A toothed belt on the outside of a robot's steering gear needs a cover against grass, stones and fingers.

Positions are on the gear's flat end plate, measured forward from the axis of a sliding link, then up or down, in mm.

- Large pulley at 57.5, Ø60.5 over its flanges; small pulley at 135.1, Ø26.2. Both end 21.2 above the plate.
- Four motor screws with Ø12 washers, 24.75 each way from the small pulley's centre. They shift up to 1.5 along the belt.
- The link's wiper, Ø33 at 0, stays uncovered. So does a Ø7 screw head at 75, 40 to one side.
- Two M4 threads at 99, 40 to each side.
- Must come off with a hex key for belt changes.
- Mud, rain and sun; four a year.

Four a year won't pay for a mould, and a folded sheet cover would need welded corners. Powder-printed PA12 gives a closed, rounded cup without tools or supports, and it is tough enough for stones. It is dyed black.

The hollow is 148 × 66 mm and 23.2 mm high. That leaves 2 mm above the pulleys and 2.7 mm beside the large one. The 12 mm inside corners clear the motor's washers by 1.6 mm at the end of their travel. Corners of 15.5 mm would leave only 0.2 mm. A powder print can be out by about 0.3 mm, so the guard might then ride on a washer and not sit flat. The outside corners are 14.5 mm, which keeps the walls equally thick all round.

With 2.5 mm walls the outside is 153 × 71 mm. It ends 4 mm short of the link's wiper and about 1 mm from the sensor's screw head. The top edge is rounded by 2 mm.

Two feet, 4 mm thick, stand outside the walls at the M4 threads, so both screws can be reached with the guard in place.

The part in build123d (millimetres):

```python
"""Belt guard. It stands on the end plate, z = 0; the link's axis is at x = y = 0, and forward is -x."""

from build123d import *

GUARD_SCREWS = [(-99, 40), (-99, -40)]
CLEARANCE = {3: 3.4, 4: 4.5, 5: 5.5, 6: 6.6, 8: 9, 10: 11}


def slab(w, h, z0, z1, radius=0, at=(0, 0), mode=Mode.ADD):
    """A block between two heights, with its upright edges rounded."""
    with BuildSketch(Plane.XY.offset(z0)) as sketch:
        with Locations(at):
            RectangleRounded(w, h, radius) if radius else Rectangle(w, h)
    extrude(sketch.sketch, z1 - z0, mode=mode)


def pierce(d, points):
    """Holes right through along z."""
    with Locations(*points):
        Hole(d / 2)


PULLEY_L = 20.2

length, wide, middle, high = 150, 68, (-97, 0), PULLEY_L + 3
with BuildPart() as guard:
    slab(length + 3, wide + 3, 0, high + 2.5, 14.5, middle)
    fillet(guard.edges().group_by(Axis.Z)[-1], 2)
    for point in GUARD_SCREWS:
        slab(18, 13, 0, 4, 3, point)
    slab(length - 2, wide - 2, 0, high, 12, middle, Mode.SUBTRACT)  # its corners clear the motor's washers by 1.6
    pierce(CLEARANCE[4], GUARD_SCREWS)

result = guard.part
```
